Design the cover over the rear lid of a robotic mower. People read the display and press the stop button here. Origin: the lid's flat top, on the centre line at mid-wheelbase; y runs rearward, z up.

- Lid bosses with pilots for 4.2 mm screws: (±95, −25) and (±105, 305).
- Display at y 150: glass 88 × 68 × 2, body 79 × 59 × 5 below it, and under that a socket 5 mm deep that takes its lead from the side.
- Membrane keypad 88 × 24 × 0.6 at y 207, with a lead underneath.
- Rain sensor at y 30, stem 16 mm.
- Stop button at y 272: 90 × 54, corners 10 mm, moving 4 mm down. Its flange is 3 mm wider all round; the cover must stop the flange's top at z 10 against a 5 N spring.
- Display leads need 12 mm above the lid.
- The cowl ends at y −88. Rear tyres come in to x ±215.
- Side panels lie on the lid's edges from y −72 to 163, up to z 2.5. Their screw heads at (±168, −10) and (±168, 105) reach z 6.
- From y 200 back, the lid lies within x ±152 down to z −30, and ends at y 370.

Full sun, rain and hosing for years; the lid below is sealed. 5,000 a year.

Years of sun decide the material: ASA, moulded with a 2.5 mm skin. The top lies 20 mm above the lid, which leaves room for the leads. From the rear wheels back, the skirt drops 30 mm below the lid's top; ahead of them it ends 4 mm above it.

The display sits in a pocket 88.4 × 68.4 and 2 mm deep, round an 80 × 60 window. That leaves a 4.2 mm ledge for glue. The skin alone would be only 0.5 mm thick there, so it is thickened underneath to leave 2.2. The keypad has a 0.6 mm recess and a hole for its lead.

Round the stop button a collar reaches down to z 10. Its opening narrows upward with the draft and leaves 0.25 to 0.45 mm a side round a 90 × 54 button, so the button slides and its flange can't pass.

Four wells run down to the lid. The screws clamp 2.5 mm of plastic straight onto it, and the top isn't bent.

The part in build123d (millimetres):

```python
"""Top cover. Here z counts from the ground: the lid's flat top, z 0 in the brief, lies at LID_Z."""

import math
from build123d import *

def both(half):
    """The whole outline, from its half on +x."""
    return [*half, *[(-x, y, r) for x, y, r in reversed(half)]]


def pairs(points):
    return [(side * x, y) for x, y in points for side in (1, -1)]


def oblong(x0, x1, y0, y1, r=0):
    return [(x1, y0, r), (x1, y1, r), (x0, y1, r), (x0, y0, r)]


SKIN = 2.5  # covers
DRAFT = math.tan(math.radians(1))
RIB_DRAFT = math.tan(math.radians(0.6))
CLEAR_D = 4.6
LID_Z = 246
COVER_SCREWS = pairs([(95, -25), (105, 305)])
COVER_FOOT = both([(120, -90, 20), (188, -56, 15), (188, 165, 20), (205, 190, 20), (205, 350, 30), (160, 386, 25)])
COVER_WAIST = both([(114, -82, 20), (177, -52, 15), (177, 165, 20), (180, 192, 20), (174, 335, 30), (142, 368, 25)])
COVER_TOP = both([(95, -60, 15), (145, -38, 12), (148, 165, 20), (150, 195, 20), (146, 318, 22), (122, 342, 20)])
COVER_LOW_Z, COVER_Z = 216, 266
DISPLAY, DISPLAY_Y, KEYS, KEYS_Y, RAIN_AT = (88, 68), 150, (88, 24), 207, (0, 30)
STOP = (90, 54)
STOP_Y = 272


def corners(outline, z, grow):
    """Start, middle, end, centre and turn of each corner of an outline that has grown outward; z is one height, or one for each corner."""
    out, points, heights = [], [Vector(x, y) for x, y, _ in outline], z if isinstance(z, list) else [z] * len(outline)
    for k, p in enumerate(points):
        a, b = (p - points[k - 1]).normalized(), (points[(k + 1) % len(points)] - p).normalized()
        na, nb, turn = Vector(a.Y, -a.X), Vector(b.Y, -b.X), math.atan2(a.cross(b).Z, a.dot(b))
        p, side = p + (na + nb) * (grow / (1 + na.dot(nb))) + Vector(0, 0, heights[k]), math.copysign(1, turn)
        r = max(outline[k][2] + side * grow, 0.4) if outline[k][2] else 0
        start, end = p - a * (r * math.tan(abs(turn) / 2)), p + b * (r * math.tan(abs(turn) / 2))
        centre = start - na * (side * r)
        out.append((start, centre + (p - centre).normalized() * r if r else None, end, centre, turn))
    return out


def flat(outline, z=0, grow=0):
    ring, edges = corners(outline, z, grow), []
    for (start, middle, end, *_), after in zip(ring, ring[1:] + ring[:1]):
        edges += [Edge.make_three_point_arc(start, middle, end)] if middle is not None else []
        edges.append(Edge.make_line(end, after[0]))
    return Face(Wire(edges))


def panel(a, b, c, d):
    """The face between the lines a-b and d-c."""
    if abs((b - a).cross(d - a).normalized().dot(c - a)) < 1e-7:
        return Face(Wire.make_polygon([a, b, c, d]))
    return Face.make_surface_from_curves(Edge.make_line(a, b), Edge.make_line(d, c))


def tiers(*levels):
    """A ruled loft through levels (outline, z, grow)."""
    rings, faces = [corners(*level) for level in levels], [flat(*levels[0]), flat(*levels[-1])]
    for low, high in zip(rings, rings[1:]):
        for k, (a, b) in enumerate(zip(low, high)):
            faces.append(panel(low[k - 1][2], a[0], b[0], high[k - 1][2]))
            if a[1] is not None and math.hypot(a[3].X - b[3].X, a[3].Y - b[3].Y) < 1e-7:
                faces.append(Face.revolve(Edge.make_line(a[0], b[0]), abs(math.degrees(a[4])), Axis(a[3], (0, 0, a[4]))))
            elif a[1] is not None:
                faces.append(Face.make_surface_from_curves(Edge.make_three_point_arc(*a[:3]), Edge.make_three_point_arc(*b[:3])))
    return Solid(Shell(faces))


def block(outline, root, tip, grow=0, draft=DRAFT):
    """An outline extruded from root to tip, narrowing by the draft."""
    return tiers((outline, root, grow), (outline, tip, grow - abs(tip - root) * draft))


def slab(outline, z0, z1, at=Plane.XY, grow=0):
    return Solid.extrude(flat(outline, z0, grow), (0, 0, z1 - z0)).moved(at.location)


def sharp(points):
    return [(x, y, 0) for x, y in points]


def rod(p, q, d, d_end=None):
    at, length = Plane(p, z_dir=Vector(q) - Vector(p)), (Vector(q) - Vector(p)).length
    return Solid.make_cone(d / 2, d_end / 2, length, at) if d_end else Solid.make_cylinder(d / 2, length, at)


def pegs(points, root, tip, d, draft=RIB_DRAFT):
    """Bosses or holes along z, d across at the tip."""
    return [rod((x, y, root), (x, y, tip), d + 2 * abs(tip - root) * draft, d if draft else None) for x, y in points]


def bores(points, z0, z1, d):
    return pegs(points, z0, z1, d, 0)


def cover_form(inset, bottom):
    return tiers((COVER_FOOT, bottom, -inset), (COVER_FOOT, 232 - inset / 3, -0.5 - inset), (COVER_WAIST, 254 - inset * 0.7, -inset * 0.8), (COVER_TOP, COVER_Z - inset, -inset / 3))


def cover_gap():
    """Ahead of the rear wheels the top cover ends above the side panels."""
    return slab(sharp([(-120, 200), (190, 200), (172, 250), (-120, 250)]), -220, 220, Plane.YZ)


def centred(size, y, r):
    return oblong(-size[0] / 2, size[0] / 2, y - size[1] / 2, y + size[1] / 2, r)


with BuildPart() as cover:
    add(cover_form(0, COVER_LOW_Z))
    add([cover_form(SKIN, COVER_LOW_Z - 1), cover_gap()], mode=Mode.SUBTRACT)
    # wells, collar and the display's ledge hang under the top; then come the openings
    add([*pegs(COVER_SCREWS, COVER_Z - 1, LID_Z, 14.4, DRAFT), block(centred(STOP, STOP_Y, 10), COVER_Z - 1, LID_Z + 10, 3), block(centred(DISPLAY, DISPLAY_Y, 4), COVER_Z - 1, COVER_Z - 4.2, 2.5)])
    add([*pegs(COVER_SCREWS, COVER_Z + 1, LID_Z + SKIN, 9.6, DRAFT), *bores(COVER_SCREWS, LID_Z - 1, LID_Z + 4, CLEAR_D), block(centred(STOP, STOP_Y, 10), LID_Z + 9, COVER_Z + 1, 0.45),
         slab(centred([v + 0.4 for v in DISPLAY], DISPLAY_Y, 4), COVER_Z - 2, COVER_Z + 1), slab(centred([v - 8 for v in DISPLAY], DISPLAY_Y, 2), COVER_Z - 6, COVER_Z),
         slab(centred([v + 0.4 for v in KEYS], KEYS_Y, 4), COVER_Z - 0.6, COVER_Z + 1), *bores([(0, KEYS_Y)], COVER_Z - 4, COVER_Z, 6), *bores([RAIN_AT], COVER_Z - 4, COVER_Z + 1, 16.2)], mode=Mode.SUBTRACT)

result = cover.part
```
